The tilting camera head of a small toy turns on an arm, and this is the pin that joins them.

- The arm has two plastic ears, each 1.8 mm wide, with 7 mm between them and outer faces 10.6 mm apart. Both have bores of 1.485 mm.
- The head's lug between them is 6.5 mm wide, with a bore of 1.55 mm, and turns by about 60° against the arm.
- The pin must stay in the ears for the toy's life and turn only in the lug.
- Load: allow 20 N across the pin, when a child presses on the raised head while the arm stands upright.
- Nothing may stand out beyond the ears, since children touch this joint.
- It goes in from one side, after the head is in place, with a plain press.
- Indoor air, damp hands. 100,000 a year.

A length of plain wire does this job. The pin is 1.5 mm cold-heading steel C10C, cut and pointed on a heading machine, which wastes no material, and nickel plated against damp hands.

Strength isn't the question: 20 N in the middle of 8.8 mm gives 44 N mm, or 133 MPa, which steel wire bears. The fits decide the diameter. At 1.5 mm it is tight in the ears and has 0.05 mm of play in the lug, so the head turns freely without wobbling much.

The length is 10.6 mm, exactly the width over the ears, so a flat ram presses it flush and needs no depth stop. The leading end tapers by 0.18 mm over 0.36 mm to find its way through three bores. The other end is flat, with only a 0.1 mm chamfer. A short straight knurl near this end bites into the ear on the entry side and keeps the pin from creeping out; it is drawn smooth.

The model, in FreeCAD:

```python
"""Front pivot pin."""

import FreeCAD as App
import Part
from FreeCAD import Vector

PIN = 1.5
LINK_HALF = 5.3


def pivot_profile(d, half):
    """A pivot pin: pointed at the end that leads, flat at the one that is pressed flush."""
    r, point = d / 2, 0.12 * d
    return [(0, -half), (r - 0.1, -half), (r, 0.1 - half), (r, half - 2 * point), (r - point, half), (0, half)]


profile = [Vector(x, 0, z) for x, z in pivot_profile(PIN, LINK_HALF)]
face = Part.Face(Part.makePolygon(profile + profile[:1]))

result = face.revolve(Vector(0, 0, 0), Vector(0, 0, 1), 360)
Part.show(result)
```
